A 40 mm thick wear plate lines each inner side wall of a crusher's chamber. A spring pushes it down with 37 kN, and it must wedge itself between an upright edge in front and your part behind, while being drawn against the wall.

Its rear edge slants: from a corner 730 above the sole it runs downward and forward, 20 degrees off upright, for 702 mm. The edge is also cut back by 15 degrees, so that the liner is widest near the wall. The first 12.6 mm from the wall are bevelled away and bear nothing.

The liner may sink by 25 mm in service. Stay below its 40 mm face. A lug on the wall begins 20 mm behind the corner and has its lower end 660 above the sole; leave room for its weld. Grit and hammering are constant. 120 a year.

Pushing down with 37 kN against a 20 degree slope presses the liner on this part with up to 37 / sin 20° = 108 kN, friction ignored. The part must therefore be long and well fixed, but its shape can be simple.

I take 50.8 x 31.75 flat bar in S235, saw it to 560 and mill one long edge to 15 degrees. That edge overhangs the liner by 8.5 mm and pulls it to the wall as it sinks. At 31.75 high it bears on about 19 mm of the liner's edge and stays 8 mm behind its face, out of the rock's way.

It is welded along both sides. With 10 mm fillets the throats carry 108 000 / (2 × 560 × 7) = 14 MPa in shear. The load also tips the bar, since it bears about 22 mm off the wall and the undercut adds 108 × tan 15° = 29 kN of lift. About the bar's rear foot, this pulls on the front weld with (108 × 22 + 29 × 48) / 42 = 90 kN, or 90 000 / (560 × 7) = 23 MPa. Together that makes √(14² + 23²) = 27 MPa, still little for S235. The liner's bevel leaves room for the front one. The upper end starts 80 mm below the corner, which keeps it about 20 mm clear of the lug.

The part in OpenSCAD (millimetres):

```openscad
// Cheek wedge. Lies on the wall with z = 0; x runs along the liner's slanting edge, and x = 0 is 360 down it from the corner. Its undercut edge draws the liner against the wall

$fn = 96;

T32 = 31.75;
T51 = 50.8;
DOVETAIL = 15;
CHEEK_WEDGE_L = 560;
CHEEK_WEDGE_W = T51;

function slope(run, angle) = run * tan(angle);

// Extrudes a side view from x0 to x1.
module across(x0, x1) {
    translate([x0, 0, 0])
        rotate([90, 0, 90])
            linear_extrude(height = x1 - x0)
                children();
}

undercut = slope(T32, DOVETAIL);

across(-CHEEK_WEDGE_L / 2, CHEEK_WEDGE_L / 2)
    polygon([
        [0, 0],
        [CHEEK_WEDGE_W - undercut, 0],
        [CHEEK_WEDGE_W - undercut, T32],
        [-undercut, T32]
    ]);
```
